This spring drives a pocket metronome from inside a turning barrel. It has to give at least 11 useful turns and about 6.5 N mm when fully wound; much more would brake the escapement. The core it winds on has a radius of 3.5 mm and a slot 1 mm wide and 1.1 mm deep for the inner end. The barrel's room has a radius of 12.6 mm and is 3.4 mm deep. The outer end pulls on a fixed post of 2.6 mm diameter, 10.75 mm from the axis. A child may go on turning the key with 0.4 N m once the coils are tight, and nothing may slip or tear. It is greased once for life. 50,000 a year.

Low torque over many turns means a long, thin strip: spring steel, 0.1 × 3 mm and about 740 mm long. Three millimetres leaves 0.2 mm at each side of the room. EI is 200,000 × 3 × 0.1³/12 = 50 N mm². Tight on the core the strip makes about 25 turns, free about 10, so it gives 50 × 2π × 15/740 = 6.4 N mm. About 13 of those turns are usable.

The inner end is a 1 mm hook for the core's slot. The outer end is a loop round the post, lapped back 3 mm along the strip and closed by a 1 mm rivet. A slipping end would protect the strip but never tell the user that it is wound; with the loop the key comes up hard.

Forced, the tight coil has a 6 mm radius and pulls 400/6 = 67 N. Beside the 1.1 mm rivet hole 0.19 mm² is left: 350 MPa, well within spring steel.

The part in FreeCAD (millimetres):

```python
"""Mainspring. A hook, half turns of growing radius, and a loop whose end laps back along the strip; drawn part wound."""

import FreeCAD as App
import Part
from FreeCAD import Vector
from math import cos, radians, sin

PLAY = 0.1
CORE_R = 3.5
POST_D = 2.6
SPRING_T, SPRING_W, SPRING_COILS = 0.1, 3, 17
HOOK_R = 0.4
HOOK_L = 1
SPRING_IN, SPRING_OUT, SPRING_LEAD, LAP_AT = 4.2, 8.2, 2, 11.3
SPRING_STEP = (SPRING_OUT - SPRING_IN) / (2 * SPRING_COILS)
SPRING_REACH = [CORE_R + HOOK_R, CORE_R + SPRING_T / 2, *(SPRING_IN + k * SPRING_STEP for k in range(2 * SPRING_COILS + 1))]
LAP_L, LAP_T, LAP_RIVET_D = 3, 0.22, 1
LOOP_R, LOOP_TURN = (POST_D + SPRING_T + PLAY) / 2, 80
LOOP_NECK_R = (LOOP_R * (1 + cos(radians(LOOP_TURN))) - LAP_T + SPRING_T) / (1 - cos(radians(LOOP_TURN)))
LOOP_L = LAP_L + (LOOP_R + LOOP_NECK_R) * sin(radians(LOOP_TURN))
LAP_RIVET_AT = LAP_L / 2 - SPRING_LEAD


def half_turn(x1, x2, y):
    """Clockwise half circle from (x1, y) to (x2, y)."""
    return Part.Arc(Vector(x1, y, 0), Vector((x1 + x2) / 2, y + (x2 - x1) / 2, 0), Vector(x2, y, 0))


def arc(center, radius, start, end):
    """Arc about center between two angles in degrees."""
    points = [
        center + Vector(radius * cos(radians(a)), radius * sin(radians(a)), 0)
        for a in (start, (start + end) / 2, end)
    ]
    return Part.Arc(*points)


# hook, then half turns that end on alternate sides of the core
hook_start = Vector(CORE_R - HOOK_L, HOOK_R, 0)
path = [
    Part.LineSegment(hook_start, Vector(CORE_R, HOOK_R, 0)),
    arc(Vector(CORE_R, 0, 0), HOOK_R, 90, 0),
]
x = SPRING_REACH[0]
for k, reach in enumerate(SPRING_REACH[1:], 1):
    next_x = reach * (-1) ** k
    path.append(half_turn(x, next_x, 0))
    x = next_x

# lead out to the loop, and the end lapped back along the strip
loop_y = LOOP_L - SPRING_LEAD
lap_x = -LAP_AT + LAP_T - SPRING_T
lap_y = LAP_L - SPRING_LEAD
path += [
    Part.LineSegment(Vector(x, 0, 0), Vector(SPRING_OUT, -SPRING_LEAD, 0)),
    half_turn(SPRING_OUT, -LAP_AT, -SPRING_LEAD),
    Part.LineSegment(Vector(-LAP_AT, -SPRING_LEAD, 0), Vector(-LAP_AT, loop_y, 0)),
    arc(Vector(-LAP_AT + LOOP_R, loop_y, 0), LOOP_R, 180, -LOOP_TURN),
    arc(Vector(lap_x + LOOP_NECK_R, lap_y, 0), LOOP_NECK_R, 180 - LOOP_TURN, 180),
    Part.LineSegment(Vector(lap_x, lap_y, 0), Vector(lap_x, -SPRING_LEAD, 0)),
]

t, w = SPRING_T / 2, SPRING_W / 2
section = Part.makePolygon(
    [hook_start + Vector(0, y, z) for y, z in ((-t, -w), (t, -w), (t, w), (-t, w), (-t, -w))]
)
spring = Part.Wire([curve.toShape() for curve in path]).makePipeShell([section], True, False)

# rivet hole through the strip and the lap
rivet_hole = Part.makeCylinder(
    (LAP_RIVET_D + PLAY) / 2, 2 * LAP_T, Vector(-LAP_AT - LAP_T, LAP_RIVET_AT, 0), Vector(1, 0, 0)
)

result = spring.cut(rivet_hole).removeSplitter()
Part.show(result)
```
